We need the first pinion of a small geared drive, 200,000 a year. It sits on a motor shaft of 1 mm diameter, with a flat 0.35 mm from the axis that runs 2 mm back from the shaft's front end. Take that end as the datum.

It drives an acetal wheel of 37 teeth, module 0.25, 20 degrees, at 37:11. The wheel's axis is 5.9 mm away, its tip radius is 4.64 mm, and its teeth lie from 0.15 to 0.95 mm behind the datum. Its tooth thickness will be matched to yours, with 0.05 mm of backlash. Keep about 0.09 mm of root clearance, since the drive must run free at 60 °C.

The motor turns at 24,000 rpm and stalls at 2.2 mN m. A fixed wall stands 0.5 mm in front of the shaft.

The tooth force is small, 2.2 mN m / 1.35 mm = 1.6 N, so moulded acetal will do, and at this volume it is cheaper than cut brass.

Eleven standard teeth at 20 degrees would be undercut. I shift the profile outward instead: each tooth is 0.54 mm thick on the 2.75 mm pitch circle, where a standard one has 0.39. The tip radius is 1.79 mm and the root radius 1.17 mm, which leaves 0.087 mm under the wheel's tips.

The D-shaped hole is 0.02 mm smaller than the shaft. The flat carries the torque, so the press only has to keep the pinion in place, and the wall in front catches it if it creeps. About 0.68 mm of plastic remains between the round of the hole and the tooth roots.

It is 2 mm long, to use the whole flat. A 45 degree cone at the rear leads the shaft in.

The part in build123d (millimetres):

```python
"""Motor pinion."""

import math
from collections import namedtuple
from build123d import *

LEAD_IN = 0.15
Mesh = namedtuple("Mesh", "module angle centres counts tips thick fillets backlash clearance way")
UP = 90
FAST_BACKLASH, FAST_CLEARANCE = 0.2, 0.35  # in modules; they let this mesh run free when hot
FIRST_MESH = Mesh(0.25, 20, 5.9, (11, 37), (1.79, 4.64), 2.17, (0.25, 0.5), FAST_BACKLASH, FAST_CLEARANCE, UP)
LIGHT_PRESS = 0.02
MOTOR_PINION_LONG = 2
MOTOR_SHAFT = 1
MOTOR_FLAT = 0.35
BASE = (Align.CENTER, Align.CENTER, Align.MIN)


def forward(z):
    return Plane((0, 0, z), x_dir=(-1, 0, 0), z_dir=(0, 0, -1))


def polar(r, angle):
    return r * math.cos(angle), r * math.sin(angle)


def involute(angle):
    return math.tan(angle) - angle


Teeth = namedtuple("Teeth", "count base root foot tip half first")


def gear_pair(mesh):
    """Pinion and wheel of a mesh. The pinion shows the wheel a tooth, and the wheel shows it a gap."""
    angle, both = math.radians(mesh.angle), sum(mesh.counts)
    working = math.acos(mesh.module * both / 2 * math.cos(angle) / mesh.centres)
    wheel_thick = math.pi + both * (involute(working) - involute(angle)) - mesh.backlash - mesh.thick
    firsts = math.radians(mesh.way), math.radians(mesh.way + 180 + 180 / mesh.counts[1])
    pair = []
    thicks = mesh.thick, wheel_thick
    for count, tip, mate_tip, thick, rounding, first in zip(mesh.counts, mesh.tips, reversed(mesh.tips), thicks, mesh.fillets, firsts):
        base = mesh.module * count / 2 * math.cos(angle)
        root = mesh.centres - mate_tip - mesh.clearance * mesh.module
        foot = max(base + mesh.module / 100, root + rounding * mesh.module)
        pair.append(Teeth(count, base, root, foot, tip, thick / count + involute(angle), first))
    return pair


MOTOR_PINION, FIRST_WHEEL = gear_pair(FIRST_MESH)


def gear_outline(teeth):
    """Involute flanks, joined by full root fillets that run tangent into them."""
    def half(r):
        return teeth.half - involute(math.acos(teeth.base / r))

    def side(r, middle, way):
        return Vector(polar(r, middle + way * half(r)))

    step, slant = 2 * math.pi / teeth.count, math.acos(teeth.base / teeth.foot)
    half_gap = step / 2 - half(teeth.foot)
    handle = 4 / 3 * (teeth.foot * math.cos(half_gap) - teeth.root) / math.cos(half_gap + slant)
    radii = [teeth.foot + (teeth.tip - teeth.foot) * share for share in (0, 0.12, 0.35, 0.65, 1)]
    with BuildSketch(mode=Mode.PRIVATE) as outline:
        with BuildLine():
            for k in range(teeth.count):
                middle = teeth.first + k * step
                Spline([side(r, middle, -1) for r in radii])
                ThreePointArc([side(teeth.tip, middle, way) for way in (-1, 0, 1)])
                Spline([side(r, middle, 1) for r in reversed(radii)])
                start, end, gap = side(teeth.foot, middle, 1), side(teeth.foot, middle + step, -1), middle + step / 2
                Bezier(start, start - polar(handle, gap - half_gap - slant), end - polar(handle, gap + half_gap + slant), end)
        make_face()
    return outline.sketch


def single_flat(plane, d, flat, play=0.0):
    """A D-shaped section, its flat so far above the axis; with play, the hole that takes it."""
    with BuildSketch(plane, mode=Mode.PRIVATE) as key:
        Circle((d + play) / 2)
        with Locations((0, flat + play / 2)):
            Rectangle(d, d, align=(Align.CENTER, Align.MIN), mode=Mode.SUBTRACT)
    return key.sketch


with BuildPart() as pinion:
    extrude(gear_outline(MOTOR_PINION), MOTOR_PINION_LONG)
    extrude(single_flat(Plane.XY, MOTOR_SHAFT, MOTOR_FLAT, -LIGHT_PRESS), MOTOR_PINION_LONG, mode=Mode.SUBTRACT)
    with Locations(forward(MOTOR_PINION_LONG)):
        Cone(MOTOR_SHAFT / 2 + LEAD_IN, 0, MOTOR_SHAFT / 2 + LEAD_IN, align=BASE, mode=Mode.SUBTRACT)

result = pinion.part
```
